The steel shell round a transformer core must not close a turn, so a 2 mm seam parts its back plate from the inner sheets. A solid insulator is to lie in that seam, and sealant fills the rest. Sizes count from the middle of the shell and the top of its saddle.

- The seam runs along the saddle's rear edge, up two inner walls whose outer faces lie 55.5 mm to each side, and outward along caps with tops at 135 mm. It ends in slits 100 mm to each side.
- These sheets are 1.5 mm thick; the saddle's bend has a 1.5 mm inner radius.
- The space between the inner walls stays free for hot work.
- The insulator goes in from above, after the shell is welded and coated 0.08 mm thick, and must keep its place against the back plate.
- A mains switch begins 12 mm below the saddle's top.
- Oil drips on the seam; the shell is warm.
- 500 a year, without moulds.

Sealant alone would have to keep the sheets apart while still soft, so a stiff strip does that. Glass-epoxy G10 insulates, stands oil and warmth, and can be routed from flat sheet without a mould.

The strip is 1.5 mm thick. Coating on both sides narrows the seam to 2 − 0.16 = 1.84 mm, so it still slides in with about 0.3 mm to spare, which the sealant then fills.

It is one piece: a U round the 111 mm opening, with arms that turn outward at the top and end in the slits, 200 mm apart over all. Separate strips would leave butt joints for oil to enter.

The band is 6 mm wide. It covers the 1.5 mm sheet edges and runs on 4.5 mm behind them, as a face for the glue and a bed for the sealant. Its inner edge lies flush with saddle and walls, so nothing stands in the way of the work. The two lower inside corners have a 1.5 mm radius, like the saddle's bend, which a 2.5 mm cutter can enter. The two inside corners under the arms have the same radius, since no router can cut them sharp, and the shell has room for it there.

CAD program (build123d, mm):

```python
"""Seam insulator."""

from build123d import *

DECK_H = 115
TOWER_H = 250
WORK_W = 110
TOWER_GAP = WORK_W + 1  # still clear after welding and coating
BEND_R = 1.5
INSULATOR_W, INSULATOR_T = 6, 1.5  # silicone fills the rest of the break and keeps oil from the mains parts
POLE_X = 100
STANDING = (Align.CENTER, Align.MIN)


def seam_outline():
    """The band along saddle, inner walls and caps, from slit to slit."""
    high = TOWER_H - DECK_H
    with BuildSketch(Plane.XZ) as outline:
        with Locations((0, -INSULATOR_W)):
            Rectangle(TOWER_GAP + 2 * INSULATOR_W, high + INSULATOR_W, align=STANDING)
        with Locations((0, high - INSULATOR_W)):
            Rectangle(2 * POLE_X, INSULATOR_W, align=STANDING)
        fillet([outline.vertices().sort_by_distance((s * (TOWER_GAP / 2 + INSULATOR_W), high - INSULATOR_W))[0] for s in (-1, 1)], BEND_R)  # room for the router's cutter under the arms
        RectangleRounded(TOWER_GAP, TOWER_H, BEND_R, align=STANDING, mode=Mode.SUBTRACT)
    return outline.sketch


with BuildPart() as insulator:
    extrude(seam_outline(), amount=INSULATOR_T)

result = insulator.part
```
